Inside a welded steel box beam, 4.9 m long, this part keeps the section square when the beam is twisted. The beam carries a 2.7 t milling saddle whose weight hangs about 0.75 m in front of the box's middle, and the saddle travels along it. The box is 710 mm deep and 960 mm high inside, with long weld seams in its four corners. The part is welded to all four walls before the box is annealed. Leads and hoses up to 22 mm thick run lengthwise through the beam, and a hand must reach past. Each beam takes six, so the need is 72 a year.

The twisting moment is 2.7 t x 9.81 x 0.75 m = 20 kN m. A closed box carries that easily as long as its corners stay square, so the rib needs stiff diagonals and not a full plate.

I cut it from 15 mm S355 plate, the same kind of steel as a welded beam, so it welds and anneals with it. It fills the 710 x 960 mm section. Four triangular openings leave an X with arms 80 mm wide inside a border 80 mm wide. The diagonals resist the section's shearing, while lines and a hand pass through the openings. Their corners have 30 mm radii, so no sharp notch is left.

The four outer corners are cut off by 25 mm, which keeps the rib clear of the long seams. It needs no machining.

CAD program (FreeCAD, mm):

```python
"""Beam rib."""

import FreeCAD as App
import Part
from FreeCAD import Vector

UP = Vector(0, 0, 1)
BEAM_D = 770
BEAM_H = 1000
BEAM_FACE = 40
BEAM_WALL = 20
BEAM_RIB = 15


def beside(corners, gaps):
    """The closed line that runs to the left of a polygon, with a gap for each edge."""
    ways = [(b - a).normalize() for a, b in zip(corners, corners[1:] + corners[:1])]
    moved = []
    for k, corner in enumerate(corners):
        i, j = k - 1, k
        sine, left = ways[i].cross(ways[j]).z, Vector(-ways[i].y, ways[i].x, 0)
        slip = (gaps[i] * ways[i].dot(ways[j]) - gaps[j]) / sine
        moved.append(corner + left * gaps[i] + ways[i] * slip)
    return moved


def upright_edges(shape):
    return [e for e in shape.Edges if abs(e.Vertexes[0].Z - e.Vertexes[-1].Z) > 1]


def make_beam_rib():
    """A diaphragm cut to an X"""
    w, h = (BEAM_D - BEAM_FACE - BEAM_WALL) / 2, BEAM_H / 2 - BEAM_WALL
    corners = [Vector(-w, -h, 0), Vector(w, -h, 0), Vector(w, h, 0), Vector(-w, h, 0)]
    part = Part.makeBox(2 * w, 2 * h, BEAM_RIB, corners[0])
    part = part.makeChamfer(25, upright_edges(part))
    for a, b in zip(corners, corners[1:] + corners[:1]):
        points = beside([a, b, Vector(0, 0, 0)], [80, 40, 40])
        window = Part.Face(Part.makePolygon(points + points[:1])).extrude(UP * BEAM_RIB)
        part = part.cut(window.makeFillet(30, upright_edges(window)))
    return part


result = make_beam_rib()
Part.show(result)
```
